Two jaws of a gripper must always move by the same amount in opposite directions. Each draws a rack past a common pinion. Design the body that holds pinion and racks in mesh.

Datum: the steel cross plate it sits on, and the pinion's axis.
- The pinion has 26 teeth of module 2, is 20 mm wide and turns on a 12 mm pin. Its mid-height is 23 mm above the plate.
- The racks are 20 × 20 mm and 250 mm long, one on each side, and slide ±100 mm. Their pitch lines are 26 mm from the axis.
- Worst load: one jaw is blocked while they open, and 1.87 kN passes from rack to rack. The pin then carries 3.74 kN.
- The beam's walls are 110 mm apart across the racks.
- A flat cover closes the top. The plate may be tapped.
- Foil dust; 20 a year.

Rack and pinion only mesh well if lanes and pin hole are true to each other. I mill both in one block of 6061-T6, 110 mm long and 102 mm wide.

The lanes are 20.2 mm wide and deep, which gives the racks 0.2 mm of play. Their floor lies 12.9 mm up and sets the racks at the pinion's height. A 58 mm pocket clears the pinion, which is 56 mm across its tips.

The teeth push each rack outward with 1.87 × tan 20° = 0.7 kN, and a 6.9 mm wall behind each lane takes it. The pin is pressed into a reamed hole through the floor. With a blocked jaw, pressure at the hole's edge reaches about 210 MPa. The alloy stands this, but it is the part's weakest place.

Four M8 screws go through cover and body into the plate, between the lanes.

The part in build123d (millimetres):

```python
"""Rack guide."""

from build123d import *

UP = (0, 0, 1)
STANDING, HANGING = (Align.CENTER, Align.CENTER, Align.MIN), (Align.CENTER, Align.CENTER, Align.MAX)


def both(half, middle=0):
    return middle - half, middle + half


def grid(xs, ys, zs):
    """Every point with one of these x, y and z; each is a number or a tuple."""
    xs, ys, zs = (v if isinstance(v, tuple) else (v,) for v in (xs, ys, zs))
    return [(x, y, z) for x in xs for y in ys for z in zs]


CLEAR = {4: 4.5, 5: 5.5, 6: 6.6, 8: 9, 10: 11, 12: 13.5, 16: 17.5, 20: 22}
DOWEL = 12
RUNG_T = 15
RUNG_Z = 2
SYNC_MODULE = 2
SYNC_TEETH = 26
SYNC_RACK = 20
SYNC_PLAY = 0.2
SYNC_R = SYNC_MODULE * SYNC_TEETH / 2
DRAW_Z = 40
SYNC_GUIDE = (110, 102)
SYNC_POCKET = 58
SYNC_FLOOR = DRAW_Z - (SYNC_RACK + SYNC_PLAY) / 2 - RUNG_Z - RUNG_T
SYNC_TOP = SYNC_FLOOR + SYNC_RACK + SYNC_PLAY
SYNC_LANES, SYNC_HOLES = both(SYNC_R - SYNC_MODULE + SYNC_RACK / 2), grid(both(42), both(12), SYNC_TOP)


def facing(points, normal):
    return [Plane(p, z_dir=normal).location for p in points]


def slab(xs, ys, zs, mode=Mode.ADD):
    with Locations((min(xs), min(ys), min(zs))):
        Box(*(max(v) - min(v) for v in (xs, ys, zs)), align=Align.MIN, mode=mode)


def disc(d, z0, z1, mode=Mode.ADD):
    with Locations((0, 0, z0)):
        Cylinder(d / 2, z1 - z0, align=STANDING, mode=mode)


def drilled(points, normal, d, depth):
    with Locations(*facing(points, normal)):
        Cylinder(d / 2, depth, align=HANGING, mode=Mode.SUBTRACT)


def rounded(plane, w, h, r, height, at=(0, 0), mode=Mode.ADD):
    with BuildSketch(plane, mode=Mode.PRIVATE) as outline:
        with Locations(at):
            RectangleRounded(w, h, r)
    extrude(outline.sketch, amount=height, mode=mode)


with BuildPart() as guide:
    rounded(Plane.XY, *SYNC_GUIDE, 3, SYNC_TOP)
    for y in SYNC_LANES:
        slab(both(SYNC_GUIDE[0] / 2), both((SYNC_RACK + SYNC_PLAY) / 2, y), (SYNC_FLOOR, SYNC_TOP), Mode.SUBTRACT)
    disc(SYNC_POCKET, SYNC_FLOOR, SYNC_TOP, Mode.SUBTRACT)
    disc(DOWEL, 0, SYNC_FLOOR, Mode.SUBTRACT)
    drilled(SYNC_HOLES, UP, CLEAR[8], SYNC_TOP)

result = guide.part
```
